We need a gear wheel, 400 a year, that drives the hollow shaft of a robot's wrist at up to 1,090 rpm, with 31 N m steadily and 78 N m at peak in both directions. It sits against a shaft shoulder, on a seat of 32.012 mm with a 6 x 6 x 16 key that lies 1 to 17 mm behind that shoulder. Its pinion has 17 teeth of module 2 at 20°, 87 mm away, and covers the first 14 mm behind the shoulder; another wheel turns 3 mm ahead of the shoulder, the housing's wall stands 20 mm behind it, and the oil room round the wheel is 152 mm across. Opposite the pinion, a 26 mm shaft runs past the wheel, also 87 mm from its axis.

A centre distance of 87 mm with a 17-tooth pinion of module 2 gives 70 teeth. The tips reach 144 mm and clear the room by 4 mm and the passing shaft by 2 mm. At the 70 mm pitch radius, the peak torque makes 1.1 kN of tooth load.

The wheel is 16MnCr5, turned, hobbed and case-hardened. The flanks aren't ground afterwards, so each tooth is cut 0.1 mm thin, which leaves the pair 0.2 mm of backlash for distortion.

The teeth are 14 mm wide, like the pinion's, but the key is 16 mm long. A hub 56 mm across and 4 mm long brings the bore to 18 mm, so it covers the whole key and still stays 2 mm off the wall. The front is flat, because the next wheel is only 3 mm away.

The bore is ground to 31.988 mm, 0.024 mm tight on the seat, so the key doesn't work loose as the torque reverses. The wheel is warmed and slid up to the shoulder.

CAD program (FreeCAD, mm):

```python
"""A5 input wheel. z points ahead along the shaft, and the shaft's shoulder is at z = -322."""

import math
import FreeCAD as App
import Part
from FreeCAD import Vector

ARM_L = 1200


def polar(r, angle):
    return r * math.cos(math.radians(angle)), r * math.sin(math.radians(angle))


def bores(d, z0, z1, edge):
    """The inside of a turned piece, with a lead-in at both mouths."""
    r = d / 2
    profile = [(0, z0), (r + edge, z0), (r, z0 + edge), (r, z1 - edge), (r + edge, z1), (0, z1), (0, z0)]
    section = Part.Face(Part.makePolygon([Vector(x, 0, z) for x, z in profile]))
    return section.revolve(Vector(0, 0, 0), Vector(0, 0, 1), 360)


ARM_FRONT = 805
KEY_6 = (6, 3.5, 16)
TIGHT = 0.012


def keyway_top(key, d):
    return d / 2 - key[1] + min(key[0], 8) + 0.3


def hub_keyway(key, d, z0, z1):
    return Part.makeBox(keyway_top(key, d), key[0], z1 - z0, Vector(0, -key[0] / 2, z0))


BACKLASH = 0.1


def tooth_half_angle(module, count, r):
    base, pressure = module * count / 2 * math.cos(math.radians(20)), math.radians(20)
    roll = math.acos(min(base / r, 1))
    return (math.pi - BACKLASH) / (2 * count) + math.tan(pressure) - pressure - math.tan(roll) + roll


def spur_teeth(module, count, z0, z1):
    """Involute teeth, 20 degrees, the first on +x."""
    pitch = module * count / 2
    root, tip = pitch - 1.25 * module, pitch + module
    middle = (root + tip) / 2

    def at(r, side, k):
        angle = 360 * k / count + side * math.degrees(tooth_half_angle(module, count, r))
        return Vector(*polar(r, angle), z0)

    edges = []
    for k in range(count):
        edges += [
            Part.Arc(at(root, -1, k), at(middle, -1, k), at(tip, -1, k)).toShape(),
            Part.LineSegment(at(tip, -1, k), at(tip, 1, k)).toShape(),
            Part.Arc(at(tip, 1, k), at(middle, 1, k), at(root, 1, k)).toShape(),
            Part.LineSegment(at(root, 1, k), at(root, -1, (k + 1) % count)).toShape(),
        ]
    return Part.Face(Part.Wire(edges)).extrude(Vector(0, 0, z1 - z0))


HOUSING_X = ARM_FRONT - ARM_L
WRIST_MODULE = 2
WRIST_WHEEL_TEETH = 70
A5_TEETH = (59, 73)
WHEEL_SEAT_D = 32
HOLLOW_X = (-342, -46)
A5_WHEEL_TEETH_X = [HOUSING_X + z for z in A5_TEETH]

hub_z = HOLLOW_X[0] + 2
wheel = spur_teeth(WRIST_MODULE, WRIST_WHEEL_TEETH, *A5_WHEEL_TEETH_X)
wheel = wheel.fuse(Part.makeCylinder(56 / 2, A5_WHEEL_TEETH_X[0] - hub_z, Vector(0, 0, hub_z)))
wheel = wheel.cut(bores(WHEEL_SEAT_D - TIGHT, hub_z, A5_WHEEL_TEETH_X[1], edge=0.4))
wheel = wheel.cut(hub_keyway(KEY_6, WHEEL_SEAT_D, HOUSING_X, 0))

result = wheel
Part.show(result)
```
